Each hollow leg of a boring machine needs a lid, and the table frame is bolted down through it. When the machine is lifted, the slings pull on the table frame, so the cabinet hangs from these lids.
- The opening is 165 mm wide between the leg's side walls. It runs from about 2 mm to 677.5 mm behind the front ends of those walls.
- The lid's top is level with the walls, which carry the table frame.
- Two M8 bolts come down through cleats on the frame, 22.5 mm from the face of the wall nearer the machine's middle, 75 and 475 mm behind the front ends.
- The cleats' holes are 11 mm and take up welding errors.
- The machine weighs at most 320 kg and has four such bolts.
- Nuts under it are hard to hold.
- Wood dust must stay out.
- 600 a year, for both legs.

The load that counts is lifting. If the four bolts held the whole machine, each would pull with 320 × 9.81 / 4 = 785 N, upward on the lid.

I use 2 mm S235 sheet, laser cut to 165 x 675 mm, welded in along both side walls and powder coated. The bolts lie only 22.5 mm from a welded edge, so most of the pull goes straight into that wall instead of bending the middle of the sheet.

M8 cut in 2 mm sheet would have 1.6 turns. Weld nuts therefore go on the underside, where they also need no spanner. The pull then presses each nut against the sheet, and its weld only keeps it from turning.

The two holes are 10.5 mm, because an M8 weld nut to DIN 929 has a 10.5 mm collar that centres it in the sheet. A 9 mm clearance hole would be 1.5 mm too small for it.

The plate is flat, with nothing on it that has a top or bottom. Turned over, it fits the other leg, so one blank serves both.

The lid is welded only along its sides, which leaves a slit of about 0.5 mm at the front and an open seam at the rear, and dust would get in through both. I therefore close both ends with a bead of sealant, wiped level, after coating and before the table frame goes on.

The part in CadQuery (millimetres):

```python
"""Leg roof. Shuts the leg, and takes two weld nuts (not drawn) under it for the table frame.

The origin is the middle of the plate, as it lies in the right leg: -x points to the machine's middle, -y to the front.
The front edge lies 2.5 behind the front ends of the walls. Front and rear edges are sealed after coating.
"""

import cadquery as cq

BASE_W = 1180
BASE_D = 680
LEG_W = 170
LEG_T = 2.5
PANEL_T = 2
LEG_X = (BASE_W - LEG_W) / 2
LEG_IN = LEG_W - 2 * LEG_T
BAY_W = BASE_W - 2 * LEG_W
TABLE_D = 700
TUBE_W = 50
BEAM_W = 200
BEAM_Y = TABLE_D - BEAM_W
CLEAT_W = 50
CLEAT_X, CLEAT_Y = (BAY_W + CLEAT_W) / 2, (TUBE_W + CLEAT_W / 2, BEAM_Y - CLEAT_W / 2)
NUT_HOLE = 10.5  # for the collar of an M8 weld nut, DIN 929

result = (
    cq.Workplane("XY")
    .box(LEG_IN, BASE_D - 2 * LEG_T, PANEL_T)
    .faces(">Z")
    .workplane(origin=(0, 0, 0))
    .pushPoints([(CLEAT_X - LEG_X, y - BASE_D / 2) for y in CLEAT_Y])
    .hole(NUT_HOLE)
)
```
